Background: a strain wave reducer turns the forearm of a welding robot. Its flange sits on the face of the elbow housing and has to be clamped there and shielded.

Heights are from the housing's face.
- Reducer flange: 115 diameter, 9 thick, with twelve 4.5 holes on a 102 circle. Above it the body is 90 in diameter.
- Housing: twelve M4 threads, 14 deep, on the same circle; outside diameter 132.
- A 4 mm dowel at radius 51, midway between two of the threads, passes through the flange and stands 14 above the housing's face.
- The forearm's hub, 126 across, turns from height 25 upward. Its neck, 86 across, reaches down to height 19 and turns inside the ring.
- A 5 mm gauge pin comes through that hub at radius 58, opposite the dowel, and must find a hole at zero.
- Load in work: up to 560 N m of tilt and 98 N m of torque.
- Spatter, dust. 300 a year.

Clamping must act on the reducer's flange and nowhere else. The ring therefore bears at height 9, and its skirt round the flange stops 0.5 short of the housing. If the skirt touched first, the flange would stay loose.

It is turned from 6061-T6 tube, which saves boring out a 90 mm core, then drilled and painted. The bore, the holes, the screws' seats and the face at height 9 are masked: round body and dowel there is only 0.05 of room, and paint under a clamped face creeps. The bore is 90.1 and the skirt 115.6 inside. The outside tapers from 132, flush with the housing, to 130. The top lies at 24, 1 mm under the turning hub.

Twelve M4 screws sit in counterbores 6 deep, so no head stands in the hub's way. At 560 N m the worst screw sees 4 × 560 / (12 × 0.102) = 1.8 kN. A 4.1 hole passes the dowel, and a 5 mm hole, reamed 6 deep at radius 58, takes the gauge pin.

The part in CadQuery (millimetres):

```python
"""Nose ring."""

import math
import cadquery as cq

LEAD_IN = 0.5
CLEAR = {3: 3.4, 4: 4.5, 5: 5.5, 6: 6.6, 8: 9, 10: 11, 12: 13.5, 16: 18}

ROLL_OD = 115
ROLL_FT = 9
ROLL_PCD = 102
ROLL_BODY = 90
ROLL_SCREWS = 12
LONG_PIN_HOLE = 4.1
ZERO_PIN_D = 5  # a gauge pin drops through two holes across a joint when its axis stands at zero
ZERO_DRILL = ZERO_PIN_D - 0.1
ZERO_DEPTH = 6

NOSE_R = 66
HUB_PCD = 116
RING_H, RING_RELIEF = 24, 0.5  # the skirt stands clear, so that the ring bears on the reducer's flange alone
NOSE_RING = [(ROLL_OD / 2 + 0.3, RING_RELIEF, LEAD_IN), (NOSE_R, RING_RELIEF, 1), (NOSE_R - 1, RING_H, 2), (ROLL_BODY / 2 + 0.05, RING_H, LEAD_IN), (ROLL_BODY / 2 + 0.05, ROLL_FT, LEAD_IN),
             (ROLL_OD / 2 + 0.3, ROLL_FT)]
SPOT_D, SPOT_DEPTH = 8, 6


def chamfered(outline):
    """The points of a turned outline with its chamfers cut."""
    points = []
    for before, p, after in zip(outline[-1:] + outline[:-1], outline, outline[1:] + outline[:1]):
        if len(p) == 2:
            points.append(p)
        else:
            points += [tuple(p[i] + (q[i] - p[i]) * p[2] / math.dist(p[:2], q[:2]) for i in (0, 1)) for q in (before, after)]
    return points


# opposite the dowel, in line with holes in hub and forearm
ring_zero = (
    cq.Workplane("XZ", origin=(HUB_PCD / 2, 0, RING_H))
    .polyline([
        (0, 0),
        (ZERO_PIN_D / 2, 0),
        (ZERO_PIN_D / 2, -ZERO_DEPTH),
        (ZERO_DRILL / 2, -ZERO_DEPTH),
        (ZERO_DRILL / 2, -ZERO_DEPTH - 1.5),
        (0, -ZERO_DEPTH - 1.5 - ZERO_DRILL / 2 * math.tan(math.radians(20))),
    ])
    .close()
    .revolve(360, (0, 0), (0, 1))
)

nose = (
    cq.Workplane("XZ")
    .polyline(chamfered(NOSE_RING))
    .close()
    .revolve(360, (0, 0), (0, 1))
    # the screw circle straddles the axes
    .faces(">Z").workplane(origin=(0, 0, 0))
    .polarArray(ROLL_PCD / 2, 180 / ROLL_SCREWS, 360, ROLL_SCREWS)
    .cboreHole(CLEAR[4], SPOT_D, SPOT_DEPTH)
    .faces(">Z").workplane(origin=(0, 0, 0))
    .pushPoints([(-ROLL_PCD / 2, 0)])
    .hole(LONG_PIN_HOLE)
    .cut(ring_zero)
)

result = nose
```
